In a wafer dryer's rotor, a cassette slides in from the front between guide bars. This bar holds the upper left edge of its rim, from above and from the side.

- Datum: the rotor's axis and the front face of its rear disc, seen from the front with the rotor upright; x right, y up.
- Cassette: plastic, its rim 121 mm wide and its top at y 46. It needs 0.5 mm of play at the side and 1 mm above, and is pushed in by hand.
- Rear end: the disc, flat to radius 85; from there its face falls back evenly, by 4 mm at radius 130.
- Front end: a ring 6 mm thick, its back 134 mm from the disc. Its opening is 132 mm wide up to y 55.
- Speed: up to 3,000 rpm.
- Room: within radius 93.
- Media: deionized water and hydrogen peroxide; nothing may scrape particles off the cassette.
- One in each of 200 machines a year.

At 3,000 rpm the bar mostly has to carry itself, so its mass counts. Eight holes of 11.5 mm take out 66 g, a third of the solid bar. The remaining 134 g, about 79 mm from the axis, pull with 0.134 × 314² × 0.079 = 1,040 N.

The bar is 10 mm thick and 25 mm high, milled from 316L flat, which withstands the water and peroxide and can be welded to disc and ring. A rebate leaves one face at y 47, 1 mm above the rim, and a 2.5 mm lip at x -61, 0.5 mm beside it. 

At the front the rebate widens by 2 mm both ways over 3.5 mm, which guides a cassette that arrives slightly off. The bar is tumbled, so that no burr scrapes the plastic.

Its front 6 mm form a tenon that enters the ring's opening. Above y 54.9 a shoulder meets the ring's back and sets the cage's length for welding.

The rear end is square, but its upper outer corner reaches radius 89.5, 4.5 mm past the disc's flat. There it stands up to 4.5 × 4 / 45 = 0.4 mm off the disc, and a weld without filler could leave a gap that holds water. So the weld takes filler wire round that corner, for 7 mm along both outer edges, and closes the gap.

The part in build123d (millimetres):

```python
"""Upper left guide."""

import math
from collections import namedtuple
from build123d import *

WELD_PLAY = 0.1
Guide = namedtuple("Guide", "u v lip back holes first pitch")  # the corner of its rebate; v of its two edges; its holes, from the disc
RING_D, RING_BORE, RING_FRONT, RING_T = 186, 153, 64, 6
DISC_FRONT = 204
CAGE_L = DISC_FRONT - RING_FRONT - RING_T
NOTCH_CORNER, NOTCH_R = (66, 55), 3
GUIDE_T, GUIDE_LIP, GUIDE_HOLE = 10, 2.5, 11.5
GUIDE_BEVEL, GUIDE_BEVEL_ANGLE, GUIDE_BEVEL_R = 2, 30, 2.5  # the lead-in at a guide's front end
UPPER_GUIDE = Guide(u=61, v=47, lip=38, back=63, holes=8, first=21, pitch=15)  # holds the rim of a 100 mm cassette; filler wire closes the gap between its rear end's outer corner and the disc
UP = (Align.CENTER, Align.CENTER, Align.MIN)
X = Vector(1, 0, 0)
Z = Vector(0, 0, 1)


def profile(*points, plane=Plane.XY):
    """A closed outline; a third number rounds that corner."""
    with BuildSketch(plane) as outline:
        with BuildLine():
            Polyline([p[:2] for p in points], close=True)
        make_face()
        for p in points:
            if len(p) > 2:
                fillet(outline.vertices().sort_by_distance((p[0], p[1], 0))[0], p[2])
    return outline.sketch


def drill(d, depth, *places, along=-Z):
    """Holes from their mouths; a thread is drawn at its major diameter."""
    with Locations(*[Plane(Vector(p), z_dir=along) for p in places]):
        Cylinder(d / 2, depth, align=UP, mode=Mode.SUBTRACT)


def ring_opening(play=0):
    """The ring's bore, with a notch for each upper guide."""
    u, v = NOTCH_CORNER
    with BuildSketch() as opening:
        Circle(RING_BORE / 2 - play)
        with Locations((0, -play)):
            RectangleRounded(2 * u, v, NOTCH_R, align=(Align.CENTER, Align.MIN))
    return opening.sketch


def guide(u, v, lip, back, holes, first, pitch):
    """The right one: flat bar, rebated for the cassette and drilled to lighten it. Its front end, at z = 0, is a tenon in the ring."""
    outer, inner, inward = u + GUIDE_LIP, u + GUIDE_LIP - GUIDE_T, math.copysign(1, lip - v)
    with BuildPart() as bar:
        extrude(profile((u, v), (u, lip), (outer, lip), (outer, back), (inner, back), (inner, v)), RING_T + CAGE_L, dir=-Z)
        with BuildSketch():
            Circle(RING_D / 2)
            add(ring_opening(WELD_PLAY), mode=Mode.SUBTRACT)
        extrude(amount=-RING_T, mode=Mode.SUBTRACT)
        with BuildSketch(Plane((u + GUIDE_BEVEL - GUIDE_T, v + inward * (GUIDE_T - GUIDE_BEVEL)), X, -Z)):
            RectangleRounded(2 * GUIDE_T, 2 * GUIDE_T, GUIDE_BEVEL_R)
        extrude(amount=2 * GUIDE_BEVEL, taper=GUIDE_BEVEL_ANGLE, mode=Mode.SUBTRACT)
        drill(GUIDE_HOLE, GUIDE_T, *[(inner, (v + back) / 2, first + pitch * k - RING_T - CAGE_L) for k in range(holes)], along=X)
    return bar.part


def make_upper_right_guide():
    return guide(*UPPER_GUIDE)


piece = make_upper_right_guide()
plane = Plane.YZ

with BuildPart() as twin:
    add(piece)
    mirror(about=plane, mode=Mode.REPLACE)

result = twin.part
```
